Each side of a robot's serving tray has a light that tells guests which tray is theirs. You are designing the clear piece in front of it; 16,000 a year are needed.

It stands on the tray's flat metal frame. Heights count from there, depths inward from the foot of the tray's side face. The plastic tray is lowered over it afterwards: its wall is 2.5 mm thick and leans inward by 1 degree toward the top, with a window open at the bottom, 13.1 mm high, about 182 mm long at the foot and 180.3 mm at the top. Behind the wall there is 15.5 mm of height.

The LED board is 186 x 14 x 1.6 mm, stands on the frame with its front 8 mm deep, and has 3 mm holes at mid-height, 89.5 mm either side of the middle. Four ribs of the tray come down 0.1 to 0.2 mm behind it. The piece must also locate that board. Crockery knocks against it, and sauces and cleaning cloths reach it.

Because the tray comes down last, it can trap lens and board between its wall and its ribs, and no screw or glue is needed. The lens therefore has two steps. A nose, 180 x 12.9 mm, fills the window and ends flush with the tray's side at the foot; at the top it stands 0.26 mm proud, because the wall leans. Behind it a shoulder, 188 x 15.2 mm, is too large to pass: it laps the wall by about 3 mm at each end and 2 mm at the top. The shoulder ends 5 mm from the board, which leaves 0.5 mm to the back of the wall at the foot and 0.2 mm at the top.

The rear is hollowed 6 mm deep over 174 x 9 mm. That makes room for the LEDs and leaves a 2 mm front, thick enough for knocks from crockery.

Two pegs of 2.4 mm stand out by the board's thickness, 1.6 mm, and enter its 3 mm holes. The 0.6 mm of play takes up the scatter in shrinkage over their 179 mm spacing.

Polycarbonate is clear and tough, and it is injection-moulded in a tinted blue. The sides of nose and shoulder have 1 or 2 degrees of draft outward, so a plain two-part mould will do.

The model, in CadQuery:

```python
"""Tray lens."""

from math import radians, tan
import cadquery as cq

SIDES = (-1, 1)
SMALL_CORNER_R = 1
ROOT_R = 0.5
TRAY_FRAME_TOP = -9  # this and LENS_TOP count from the tray's rim
LENS_L, LENS_TOP, LENS_DEPTH = 180, 4, 8
BOARD_T = 1.6
TRAY_BOARD = (186, 14)
LENS_PEG_Y = 89.5
LENS_PEG_D = 2.4


def slope(angle):
    return tan(radians(angle))


def wedge(at, w, h, depth, draft):
    """A rectangular bar that narrows by the draft along z."""
    less = 2 * depth * slope(draft)
    return (
        cq.Workplane("XY", origin=at)
        .rect(w, h)
        .workplane(offset=depth)
        .rect(w - less, h - less)
        .loft(ruled=True)
    )


def tray_lens_skin():
    """z points out of the tray's side and starts at the board's front, 8 mm deep; x runs along the side, y up from the frame."""
    high = LENS_TOP - TRAY_FRAME_TOP
    shoulder_depth = LENS_DEPTH - 3
    shoulder = wedge((0, high / 2 + 1.1, 0), TRAY_BOARD[0] + 2, high + 2.2, shoulder_depth, 1)
    nose = wedge((0, high / 2 + 0.05, 4), LENS_L, high - 0.1, LENS_DEPTH - 4, 2)
    shoulder = shoulder.faces(">Z").edges(">Y").fillet(SMALL_CORNER_R)  # clears the tray's inside corner
    # the nose's root, except along the frame
    root = cq.selectors.BoxSelector(
        (-LENS_L / 2 - 1, 1, shoulder_depth - 0.1),
        (LENS_L / 2 + 1, high + 0.5, shoulder_depth + 0.1),
    )
    return shoulder.union(nose).edges(root).fillet(ROOT_R)


def make_tray_lens():
    pocket = (
        wedge((0, TRAY_BOARD[1] / 2, 0), LENS_L - 6, 9, LENS_DEPTH - 2, 2)
        .edges("not <Z")
        .fillet(SMALL_CORNER_R)
    )
    pegs = (
        cq.Workplane("XY", origin=(0, TRAY_BOARD[1] / 2, 0.5))
        .pushPoints([(x * LENS_PEG_Y, 0) for x in SIDES])
        .circle(LENS_PEG_D / 2)
        .extrude(-(BOARD_T + 0.5))
    )
    return tray_lens_skin().cut(pocket).union(pegs)


result = make_tray_lens()
```
